Pulley wheel for a hand-hauled leg tackle, 720 a year (six to a chair).

It runs on a fixed stainless pin of 7.96 mm. Some wheels sit alone in a slot 10.8 mm wide; others sit in pairs in a 21.4 mm slot, at 10.4 mm pitch, and the two may turn at different speeds. The floor of the tightest slot is 26.5 mm from the pin's axis.

The rope is 7 mm braided polyester, and its centre line must run 22 mm from the axis so that the falls hang where the rest of the tackle expects them. It wraps half way round. Rope tension reaches about 120 N in hauling. Turning is slow and occasional, there will be no oiling, and the rope must not climb out when it goes slack.

With 120 N in each fall, the wheel presses on its pin with 240 N. Spread over an 8.1 by 10 mm bore that is 3 MPa, which acetal takes dry at hand speed. So there is no bush or bearing, just a wheel turned from acetal rod.

It is 10 mm wide, which leaves 0.4 mm between the wheels of a pair and 0.4 mm on each side of a single one.

The groove's floor has a 4 mm radius, half a millimetre more than the rope's, so the rope is cradled but not wedged. The floor lies 18.5 mm from the axis, which puts the rope's centre at 22 mm.

The rim goes out to 25 mm. It clears the slot's floor by 1.5 mm and makes the groove 6.5 mm deep, nearly a full rope, to keep slack rope in. The flanges are only 1 mm thick at the rim, but they just guide.

The model, in CadQuery:

```python
"""Sheave."""

import cadquery as cq

PIN_D = 8
ROPE_D, SHEAVE_PITCH_R, SHEAVE_D, SHEAVE_W = 7, 22, 50, 10


def ring_profile(bore, d, low, high):
    return [(bore / 2, low), (d / 2, low), (d / 2, high), (bore / 2, high)]


SHEAVE_GROOVE_R, SHEAVE_BORE = ROPE_D / 2 + 0.5, PIN_D + 0.1

groove = (
    cq.Workplane("XZ")
    .moveTo(SHEAVE_PITCH_R + 0.5 + SHEAVE_GROOVE_R, 0)
    .slot2D(4 * SHEAVE_GROOVE_R, 2 * SHEAVE_GROOVE_R)
    .revolve(360, (0, 0, 0), (0, 1, 0))
)

sheave = (
    cq.Workplane("XZ")
    .polyline(ring_profile(SHEAVE_BORE, SHEAVE_D, -SHEAVE_W / 2, SHEAVE_W / 2))
    .close()
    .revolve(360, (0, 0, 0), (0, 1, 0))
    .cut(groove)
)

result = sheave
```
